Upper half of a trolley's drive enclosure, and seat of its 2 kg battery. x rearward, y right, z up, from the ground under the axle (mm).

- Lower half: joint at z 140 with a 2.5 tongue; 4.2 screws from below at (-200, ±70, 166), (-126, ±75, 168), (-31, ±130, 174), (29, ±130, 174), (87, ±36, 174).
- Openings at z 140: axle tubes Ø38.2; beam 40 x 30 with a Ø3.6 lead at y -24; rear socket Ø30.
- Mast lug: 40 wide, x -63.4 to 16, through z 195, with a 2 mm seal. Its hinge, Ø60 x 190, lies at x -22, z 242.
- Battery: rim on z 195, x -271 to -66; tub 140 x 89 from x -265, down to z 158.3.
- Connector 22 x 10 at (-97, 42), screws 34 apart, foam ring.
- M10 socket at (32, -35); radio board's screws at (58, ±40.7).
- Wheel hubs from y ±160.
- Hosed; 5,000 yearly.

One moulding should close the drive and seat the battery, so I choose PC-ABS with 3 mm walls: tough in the cold and true to size. The widest point is 152.5 mm from the middle, clear of the hubs.

The battery's bay leans 2.5° and has a bevelled mouth, so the tub finds its way in. Water is led, not dammed. The hollow under the hinge has its floor at z 208, 4 mm below the barrel. A trough takes its water down to the deck, and an 8 mm slot drains the bay forward.

The lug passes through a slot with room for its seal, and the connector's window has a 2 mm deep seat for the foam.

All openings at z 140 are half notches in the rim. They need no slides, because the mould's core fills them. Ten bosses hang from the roof for the screws, and a rebate with 0.2 mm of play takes the tongue.

The ten screw holes are 14 mm deep; the 16 mm screws reach 13 mm into them. The sloping roof allows no more: at (-126, ±75) holes of 15 mm would leave only 0.7 mm of skin, and 14 mm leaves 1.5 mm.

The model, in CadQuery:

```python
"""Upper housing."""

import math
import cadquery as cq

DRAFT = 1  # mouldings
RIB_DRAFT = 0.6
SHUT_OFF = 3.5  # on the sides of notches and windows, where a mould's halves shut on each other
FILLET = 1.5
RIB_FILLET = 1.2
LEAD_IN = 0.6  # at the mouths of seats and sockets
SIDES = (1, -1)  # right, left
AXLE_Z = 140
CASE_FACE = 20  # half the mast lug's width
COVER_TOP = 40  # distance from the middle at which the axle tubes begin to taper
AXLE_TUBE_D = 42
LUG_COLLAR = (-63.4, 16, 191.5, 196)  # x and z of the band that the housing seals on
TAIL_D = 30
HOUSING_WALL = 3
HOUSING_HALF = [(104, 66), (30.5, 152.5), (-34, 152.5), (-95, 85)]
HOUSING_TOP_HALF = [(72, 62), (28, 108), (-52, 108), (-76, 78)]
WEDGE_HALF = [(-60, 99), (-212, 84), (-271, 52)]
WEDGE_TOP_HALF = [(-61, 64), (-214, 60), (-270, 51)]
HOUSING_SHOULDER, HOUSING_TOP, DECK = 172, 220, 195
HINGE_WELL, HINGE_WELL_FLOOR = (-46, 5, 101), 208
LUG_TROUGH = (-70, 21, 25.5)
LUG_SEAL = 2
BAY, BAY_FLOOR, BAY_DRAFT, BAY_DRAIN = (-265.5, -124.5, 45), 158.3, 2.5, 8
REAR_DIMPLE, REAR_DIMPLE_D = (95, 27), 8
HOUSING_SCREWS = [(x, s * y, z) for x, y, z in ((-200, 70, 166), (-126, 75, 168), (-31, 130, 174), (29, 130, 174), (87, 36, 174)) for s in SIDES]
UWB_X, UWB_SCREW_Y, UWB_TOWER, UWB_ROOM = 58, 40.7, 19, 30.5
PLUG_AT, PLUG_SCREW_PITCH, PLUG_SEAL, PLUG_SEAL_SEAT = (-97, 42), 34, 3, 2  # battery connector, and the foam ring round it
HARNESS_EXIT = (32, -35)
PANEL_HOLE = 10.2
LEAD_D = 3.6
LEAD_Y = -24
TONGUE_HIGH = 2.5
REBATE_FILLET = 0.6  # clears the tongue
BEAM_WIDTH = 40
BEAM_HIGH = 30
SHELL = 2.5
BATTERY_SPAN = (-271, -66)

XY, XZ, YZ = (cq.Plane.named(name) for name in ("XY", "XZ", "YZ"))


def both_sides(half):
    return [*half, *((x, -y) for x, y in reversed(half))]


def oblong(x0, x1, y0, y1, radius=0):
    return [(x0, y0, radius), (x1, y0, radius), (x1, y1, radius), (x0, y1, radius)]


def corners(points):
    """Each corner with its radius and the directions in and out of it."""
    spots = [cq.Vector(p[0], p[1]) for p in points]
    return [(p, points[k][2] if len(points[k]) > 2 else 0, (p - spots[k - 1]).normalized(), (spots[(k + 1) % len(spots)] - p).normalized())
            for k, p in enumerate(spots)]


def inset(points, by):
    hand = math.copysign(1, sum(a[0] * b[1] - b[0] * a[1] for a, b in zip(points, [*points[1:], points[0]])))
    moved = []
    for p, radius, a, b in corners(points):
        q = p + cq.Vector(-a.y - b.y, a.x + b.x) * (hand * by / (1 + a.dot(b)))
        moved.append((q.x, q.y, radius and max(radius - by * hand * math.copysign(1, a.cross(b).z), 0.3)))
    return moved


def outline(points, z=0, plane=XY):
    def place(p):
        return plane.toWorldCoords((p.x, p.y, z))

    bends = []
    for p, radius, a, b in corners(points):
        half = a.getAngle(b) / 2
        crest = p + (b - a).normalized() * (radius / math.cos(half) - radius) if radius else None
        bends.append((p - a * (radius * math.tan(half)), crest, p + b * (radius * math.tan(half))))
    edges = []
    for (start, crest, end), (onward, _, _) in zip(bends, [*bends[1:], bends[0]]):
        if crest is not None:
            edges.append(cq.Edge.makeThreePointArc(place(start), place(crest), place(end)))
        if (onward - end).Length > 1e-5:
            edges.append(cq.Edge.makeLine(place(end), place(onward)))
    return cq.Wire.assembleEdges(edges)


def slope(angle):
    return math.tan(math.radians(angle))


def lofted(*levels, plane=XY):
    """The solid through outlines (z, points)."""
    return cq.Solid.makeLoft([outline(points, z, plane) for z, points in levels], True)


def prism(points, z0, z1, draft=DRAFT, plane=XY):
    """It has its size at z0 and narrows toward z1."""
    if draft:
        return lofted((z0, points), (z1, inset(points, abs(z1 - z0) * slope(draft))), plane=plane)
    return cq.Solid.extrudeLinear(outline(points, z0, plane), [], plane.zDir * (z1 - z0))


def peg(at, d, z0, z1, draft=DRAFT, plane=XY):
    foot, way, high = plane.toWorldCoords((at[0], at[1], z0)), plane.zDir * (z1 - z0), abs(z1 - z0)
    if draft:
        return cq.Solid.makeCone(d / 2, d / 2 - high * slope(draft), high, foot, way)
    return cq.Solid.makeCylinder(d / 2, high, foot, way)


def group(solids):
    """Solids on one stack, to be joined or cut together."""
    return cq.Workplane().add(list(solids))


def pegs(places, d, z0, z1, draft=DRAFT, plane=XY):
    return group(peg(at, d, z0, z1, draft, plane) for at in places)


def turn(edge, shape):
    """The degrees by which the shape's faces turn at an edge: above 0 outward, below 0 into a corner."""
    faces = edge.ancestors(shape, "Face").Faces()
    if len(faces) != 2:
        return 0
    middle = edge.positionAt(0.5)
    a, b = (face.normalAt(middle) for face in faces)
    angle = math.degrees(a.getAngle(b))
    return -angle if shape.isInside(middle + (a - b) * 0.01) else angle


def eased(rooms, radius, mouth):
    """Rooms with their edges rounded, but for those of their open sides at z = mouth."""
    return [
        cq.Workplane(obj=room)
        .edges()
        .filter(lambda edge: abs(edge.positionAt(0.5).z - mouth) > 0.01 and turn(edge, room) > 40)
        .fillet(radius)
        .val()
        for room in rooms
    ]


def dished(wells, radius, floor="<Z"):
    """Wells with a fillet round their floors."""
    return [cq.Workplane(obj=well).faces(floor).edges().fillet(radius).val() for well in wells]


def rooted(ribs, floor, radius):
    """Ribs and bosses on a patch of their wall, which lies above z = floor, with fillets at their roots and crossings."""
    box = cq.Compound.makeCompound(ribs).BoundingBox()
    wall = prism(inset(oblong(box.xmin, box.xmax, box.ymin, box.ymax), -2 * radius), floor, floor + 6, 0)
    patch = cq.Workplane(obj=wall).union(group(ribs))
    shape = patch.val()
    return patch.edges().filter(lambda edge: turn(edge, shape) < -45).fillet(radius).val()


HOUSING_RIMS = [both_sides(HOUSING_HALF), both_sides(WEDGE_HALF)]


def housing_skin(wall=0):
    """The outside, or the room at a depth of wall inside it."""
    roofs = [(HOUSING_TOP, both_sides(HOUSING_TOP_HALF)), (DECK, both_sides(WEDGE_TOP_HALF))]
    return [lofted((AXLE_Z, inset(rim, wall)), (HOUSING_SHOULDER - 0.4 * wall, inset(rim, wall + 0.6)), (z - wall, inset(roof, wall * 0.75)))
            for rim, (z, roof) in zip(HOUSING_RIMS, roofs)]


BAY_EDGE = oblong(*BAY[:2], -BAY[2], BAY[2], 6)


def housing_wells(wall=0):
    """The battery's seat and bay, the hollow under the lower hinge, and the trough from it to the seat."""
    seat = oblong(-300, BATTERY_SPAN[1] + 1.5, -67, 67, 3)
    well = oblong(*HINGE_WELL[:2], -HINGE_WELL[2], HINGE_WELL[2], 8)
    trough = oblong(*LUG_TROUGH[:2], -LUG_TROUGH[2], LUG_TROUGH[2], 3)
    return [*(prism(inset(floor, -wall), DECK - wall, HOUSING_TOP + 1, -DRAFT) for floor in (seat, trough)),
            prism(inset(BAY_EDGE, -wall), BAY_FLOOR - wall, DECK + 1, -BAY_DRAFT),
            prism(inset(well, -wall), HINGE_WELL_FLOOR - wall, HOUSING_TOP + 1, -3)]


AXLE_COLLAR_D = AXLE_TUBE_D - 2 * slope(DRAFT) * (HOUSING_HALF[1][1] - HOUSING_WALL - 0.6 - COVER_TOP)
PLUG_SCREWS = [(PLUG_AT[0] + s * PLUG_SCREW_PITCH / 2, PLUG_AT[1]) for s in SIDES]
PLUG_WINDOW = oblong(PLUG_AT[0] - 11.2, PLUG_AT[0] + 11.2, PLUG_AT[1] - 5.2, PLUG_AT[1] + 5.2, 1)
PLUG_SEAL_EDGE = inset(PLUG_WINDOW, -PLUG_SEAL)
LUG_SLOT = inset(oblong(*LUG_COLLAR[:2], -CASE_FACE, CASE_FACE, 0.5), -LUG_SEAL)
UWB_FOOT = HOUSING_TOP - HOUSING_WALL - UWB_ROOM
UWB_SCREWS = [(UWB_X, s * UWB_SCREW_Y) for s in SIDES]


def housing_notches():
    """The halves close on both axle tubes, the anti-tip socket, the beam and the lead beside it."""
    half, high = BEAM_WIDTH / 2 + 0.1, BEAM_HIGH / 2
    side = [(half, AXLE_Z + high), (half + high * slope(SHUT_OFF), AXLE_Z), (half, AXLE_Z - high)]
    return [*(peg((0, AXLE_Z), AXLE_COLLAR_D, s * 140, s * 160, 0, XZ) for s in SIDES),
            peg((0, AXLE_Z), TAIL_D, 95, 110, 0, YZ),
            peg((LEAD_Y, AXLE_Z), LEAD_D, -280, -255, 0, YZ),
            prism([*side, *((-y, z) for y, z in reversed(side))], -280, -255, 0, YZ)]


def housing_tongue(play=0):
    """It stands on the inner half of the lower rim, but not at the notches; with play, it gives the upper rim's rebate."""
    top, gap = AXLE_Z + TONGUE_HIGH + 2 * play, 23 - 3 * play
    return (
        group(prism(inset(rim, HOUSING_WALL / 2 + 0.1 - play), AXLE_Z, top, 3) for rim in HOUSING_RIMS)
        .combine()
        .cut(group(prism(inset(rim, HOUSING_WALL + 5 * play), AXLE_Z, top, -DRAFT) for rim in HOUSING_RIMS))
        .cut(group(prism(p, AXLE_Z, top, -3) for p in (oblong(-gap, gap, -170, 170), oblong(-280, 110, -gap - 5, gap))))
    )


seat, trough, bay, well = housing_wells(HOUSING_WALL)
room = (
    group(eased(housing_skin(HOUSING_WALL), FILLET, AXLE_Z))
    .combine()
    .cut(group([rooted([bay], DECK - HOUSING_WALL, FILLET), rooted([seat, trough, well], HOUSING_TOP - HOUSING_WALL, FILLET)]))
    .cut(group(peg((x, y), 8.6, z, HOUSING_TOP, -DRAFT) for x, y, z in HOUSING_SCREWS))
    .cut(pegs(PLUG_SCREWS, 6.5, DECK - 11, DECK, -DRAFT))
    .cut(prism(inset(PLUG_WINDOW, -PLUG_SEAL - 2), DECK - PLUG_SEAL_SEAT - SHELL, DECK, -DRAFT))
)
housing = group(housing_skin()).combine().cut(group(dished(housing_wells(), FILLET))).cut(room)
shape = housing.val()


def at_screw(edge):
    middle = edge.positionAt(0.5)
    return any(math.dist((middle.x, middle.y), at[:2]) < 0.75 * 8.6 for at in HOUSING_SCREWS)


housing = housing.edges().filter(lambda edge: at_screw(edge) and turn(edge, shape) < -45).fillet(RIB_FILLET)

# the screws reach 13; deeper holes would thin the sloping roof
housing = housing.cut(group(peg((x, y), 3.5, z, z + 14, RIB_DRAFT) for x, y, z in HOUSING_SCREWS))
housing = housing.cut(pegs(PLUG_SCREWS, 2.4, DECK - 11, DECK - 3, 0))

# bosses hang from the roof over a UWB board
housing = housing.union(pegs(UWB_SCREWS, 6, UWB_FOOT + UWB_TOWER, UWB_FOOT + UWB_ROOM + 1, -DRAFT))
housing = housing.cut(pegs(UWB_SCREWS, 2.5, UWB_FOOT + UWB_TOWER, UWB_FOOT + UWB_ROOM, RIB_DRAFT))

mouth = (DECK - BAY_FLOOR) * slope(BAY_DRAFT) + LEAD_IN
housing = (
    housing.cut(prism(inset(BAY_EDGE, -mouth), DECK, DECK - 2 * LEAD_IN, 45))  # leads the battery in, and clears its fillet
    .cut(prism(LUG_SLOT, DECK - HOUSING_WALL, DECK + 1, -DRAFT))
    .cut(prism(PLUG_WINDOW, DECK - PLUG_SEAL_SEAT - SHELL, DECK, -DRAFT))
    .cut(prism(inset(PLUG_SEAL_EDGE, -0.1), DECK - PLUG_SEAL_SEAT, DECK, -DRAFT))
    .cut(prism(oblong(-280, BAY[0] + 1, -BAY_DRAIN / 2, BAY_DRAIN / 2), BAY_FLOOR, DECK + 1, -DRAFT))
    .cut(peg(HARNESS_EXIT, PANEL_HOLE, HOUSING_TOP - HOUSING_WALL, HOUSING_TOP, 0))
)

run, rise = HOUSING_HALF[0][0] - 0.6 - HOUSING_TOP_HALF[0][0], HOUSING_TOP - HOUSING_SHOULDER
back = cq.Plane((REAR_DIMPLE[0], 0, HOUSING_TOP - (REAR_DIMPLE[0] - HOUSING_TOP_HALF[0][0]) * rise / run), (0, 1, 0), (rise, 0, run))
housing = housing.cut(pegs([(s * REAR_DIMPLE[1], 0) for s in SIDES], REAR_DIMPLE_D + 0.8, 0.2, -0.8, 62, back))

housing = housing.cut(group(dished(housing_tongue(0.2).solids().vals(), REBATE_FILLET, ">Z")))
housing = housing.cut(group(housing_notches()))

result = housing
```
